Two side plates make the walls of each box beam that joins the track frames of a crawler undercarriage. Please design this plate; both sides and both beams use it, 400 a year.

Take the beam's middle and the top of its bottom plate as datum. The frames' walls stand upright 800 mm to each side, and their flat roofs lie at 197 mm, with an outer corner radius of 25 mm. The beam's top plate has its underside at 243 mm. At 808 mm from the middle it turns down at 45°, with an inner radius of 15 mm, and meets the frame's roof.

Each web takes 20 kN at the middle of the beam. In the worst case one end hangs free, and the other frame carries it all. The beam is painted and stands in the weather.

The outline follows its neighbours: up the frame's wall, round its 25 mm corner, 46 mm out over the roof and back under the sloping top plate. What is left to choose is the thickness and the tips.

With one end free, the moment at the frame is 20 kN × 0.8 m = 16 kNm. A 10 mm web, 243 mm deep, would bear 163 MPa even without the plates above and below it. With them it is far less. 10 mm also suits 7 mm fillet welds, which would be thicker than a 6 mm plate.

S355 is strong enough and welds without preheating at this thickness. The plate is laser cut in one piece, 1,692 mm long. Left alone, the two tips would run out to 45° knife edges that melt away under the arc, so each is blunted to an 8 mm face.

The model, in FreeCAD:

```python
"""Beam web."""

import FreeCAD as App
import Part
from FreeCAD import Vector

GAUGE = 1850
FRAME_W, FRAME_T, FRAME_TOP, BEND_R = 250, 10, 400, 15
SOLE_Z = 188
SOLE_T = 15
SOLE_TOP = SOLE_Z + SOLE_T
FRAME_H = FRAME_TOP - SOLE_TOP
BEAM_TOP = 456
BEAM_T = 10
BEAM_SLOPE_X = 808  # where the top plate's underside turns down at 45 degrees
WEB_H = BEAM_TOP - BEAM_T - SOLE_TOP


def round_off(plate, radius, where):
    """Rounds those corners of the plate for which where(x, y) holds."""
    corners = [e for e in plate.Edges
               if abs(e.BoundBox.ZLength - BEAM_T) < 0.01
               and where(e.CenterOfMass.x, e.CenterOfMass.y)]
    return plate.makeFillet(radius, corners)


BEAM_DROP = BEAM_TOP - BEAM_T - FRAME_TOP


def web_plate(snipe):
    """It follows the top plate and the track frames; snipe blunts its two tips."""
    wall, tip = (GAUGE - FRAME_W) / 2, BEAM_SLOPE_X + BEAM_DROP - snipe
    half = [(wall, 0), (wall, FRAME_H), (tip, FRAME_H), (tip, FRAME_H + snipe), (BEAM_SLOPE_X, WEB_H)]
    outline = half + [(-x, y) for x, y in reversed(half)]
    points = [Vector(x, y, -BEAM_T / 2) for x, y in outline]
    plate = Part.Face(Part.makePolygon(points + points[:1])).extrude(Vector(0, 0, BEAM_T))
    plate = round_off(plate, BEND_R + FRAME_T, lambda x, y: abs(abs(x) - wall) < 0.01 and y > FRAME_H - 0.01)
    return round_off(plate, BEND_R, lambda x, y: y > WEB_H - 0.01)


result = web_plate(snipe=8)
Part.show(result)
```
